- Straight link between a robot's elbow and its wrist; three 1.7 mm wires run through it.
- Datum: seam at the elbow, z toward the wrist; the wrist's seam is at z = 157.
- Elbow socket: 60 mm bore, floor at z = −8, collar 67 mm across ending at z = 6. Eight M3 cone-point screws at z = 2.2, the first at 22.5°; an open 3.2 mm slot through the collar at 0°, from z = 0.8.
- Wrist socket: the same bore, floor at z = 165, collar ending at z = 151. Eight such screws at z = 154.8; one M3 clocking screw at z = 160.5, at 0°.
- A rubber band round each collar needs 1.2 mm of shoulder outside it.
- Load: 60 N m bending at the elbow.
- Touched by people; dust and splashes, IP54.
- Yearly need: 600.

Everything here is round about one axis, so I turn it from thick 6061 tube, then drill it in a jig and paint it. The plugs and the shoulders' faces are masked: a coat would fill the plugs' 0.04 mm of play a side, and creep under the clamped shoulders.

A 50 mm bore runs straight through. The plugs are 59.92 mm, a sliding fit, and stop 1 mm short of the socket floors so that the shoulders seat first. Those shoulders are 69.4 mm across, which gives the bands their 1.2 mm, and flare down to a 64 mm body.

At the plug, the thinnest section, 60 N m gives 60,000 × 30 / 326,000 = 5.5 MPa before the holes' effect. The 7 mm wall between the ends serves stiffness.

The conical seats lie 0.3 mm further from the socket floors than the screws, so each cone wedges the shoulder home. Eight M3 at about 750 N hold it shut to 8 × 750 × 31.75 mm / 2 = 95 N m. A pressed 3 mm pin runs in the elbow's slot, and a 3.2 mm hole takes the wrist's clocking screw.

The model, in FreeCAD:

```python
"""Forearm."""

import math

import FreeCAD as App
import Part
from FreeCAD import Vector

FOREARM_REACH = 256.5
CONE_POINT = {3: (0.75, 1.5), 4: (1, 2)}  # ISO 4027, 90 degrees: across the tip, key
DRILL_POINT = 118
LEAD_IN = 0.5
SPIGOT = 0.08
LIGHT_PRESS = 0.01
BAND_EDGE = 1.2
ALIGN_BACK = 3.5
ALIGN_HOLE = 3.2
PLUG_DEPTH = 7
COUPLER_FOOT, COUPLER_SINK = 0.7, 0.3  # the screws' threads above the seam, and their ends below the collar's face
DRAW = 0.3  # the seats lie this much further out than the screws; the two jigs and the thread's float stray by 0.2 together
SEAT_PILOT_D, SEAT_PILOT = 1.6, 2.5
KEY_PIN_D = 3
KEY_Z = 2.7
GEAR_RIM = 3  # bolt circle inside the rim
FOREARM_D, FOREARM_FLARE = 64, 12
FLARE_BLEND = 8
ELBOW_FACE = 51.5

# Small joint module
BRANCH = 48
COLLAR_D, COLLAR = 67, 6
PLUG_D = 60
COUPLERS = 8
COUPLER = (3, 5)  # thread, length
RING_PCD = 44
POCKET_R = RING_PCD / 2 + GEAR_RIM
SINK_R = (PLUG_D - COLLAR_D + CONE_POINT[COUPLER[0]][0]) / 2 + COUPLER_SINK + COUPLER[1] + DRAW

FOREARM_L = FOREARM_REACH - ELBOW_FACE - BRANCH
X, Y, Z = Vector(1, 0, 0), Vector(0, 1, 0), Vector(0, 0, 1)


def tan(degrees):
    return math.tan(math.radians(degrees))


def evenly(count, start=0):
    return [start + 360 * k / count for k in range(count)]


def radial(r, angles, z):
    """Places round a barrel, each with z outward."""
    outward = App.Placement(Vector(r, 0, z), App.Rotation(Y, 90))
    return [App.Placement(Vector(0, 0, 0), App.Rotation(Z, a)) * outward for a in angles]


def coupler_places(r, draw=0):
    return radial(r, evenly(COUPLERS, 180 / COUPLERS), COUPLER_FOOT + COUPLER[0] / 2 + draw)


def key_place(r):
    return radial(r, [0], KEY_Z)[0]


def align_place(r):
    return radial(r, [0], -ALIGN_BACK)[0]


def revolved(corners):
    """A solid about z, from the corners (r, z) of its half section."""
    points = [Vector(r, 0, z) for r, z in corners]
    face = Part.Face(Part.makePolygon(points + points[:1]))
    return face.revolve(Vector(0, 0, 0), Z, 360)


def point_depth(d):
    return d / 2 / tan(DRILL_POINT / 2)


def drill(d, depth):
    return Part.makeCylinder(d / 2, depth, Vector(0, 0, -depth))


def coupler_seat():
    """The countersunk dimple in a plug that a coupling screw's cone bears in."""
    r = SEAT_PILOT_D / 2
    return revolved([(0, 0), (SINK_R, 0), (r, r - SINK_R), (r, -SEAT_PILOT), (0, -SEAT_PILOT - point_depth(SEAT_PILOT_D))])


def plug_holes(at, keyed=False):
    wall = PLUG_D / 2 - POCKET_R + 1
    seat = coupler_seat()
    holes = [seat.transformed((at * p).toMatrix()) for p in coupler_places(PLUG_D / 2, DRAW)]
    if keyed:
        hole, place = drill(KEY_PIN_D - 2 * LIGHT_PRESS, wall), key_place(PLUG_D / 2)
    else:
        hole, place = drill(ALIGN_HOLE, wall), align_place(PLUG_D / 2)
    return holes + [hole.transformed((at * place).toMatrix())]


def tube_end(d, flare):
    """Corners from a plug's tip to the end of its flare, with the seam at z = 0."""
    plug = (PLUG_D - SPIGOT) / 2
    return [
        (POCKET_R, LEAD_IN - PLUG_DEPTH),
        (POCKET_R + LEAD_IN, -PLUG_DEPTH),
        (plug - LEAD_IN, -PLUG_DEPTH),
        (plug, LEAD_IN - PLUG_DEPTH),
        (plug, COLLAR),
        (COLLAR_D / 2 + BAND_EDGE, COLLAR),
        (d / 2, flare),
    ]


def far_end(corners, length):
    return [(r, length - z) for r, z in reversed(corners)]


end = tube_end(FOREARM_D, FOREARM_FLARE)
arm = revolved(end + far_end(end, FOREARM_L))

flare_ends = [
    e for e in arm.Edges
    if any(abs(e.CenterOfMass.z - z) < 0.01 for z in (FOREARM_FLARE, FOREARM_L - FOREARM_FLARE))
]
arm = arm.makeFillet(FLARE_BLEND, flare_ends)

near = App.Placement()
far = App.Placement(Vector(0, 0, FOREARM_L), App.Rotation(X, 180))
arm = arm.cut(plug_holes(near, keyed=True) + plug_holes(far))

result = arm
Part.show(result)
```
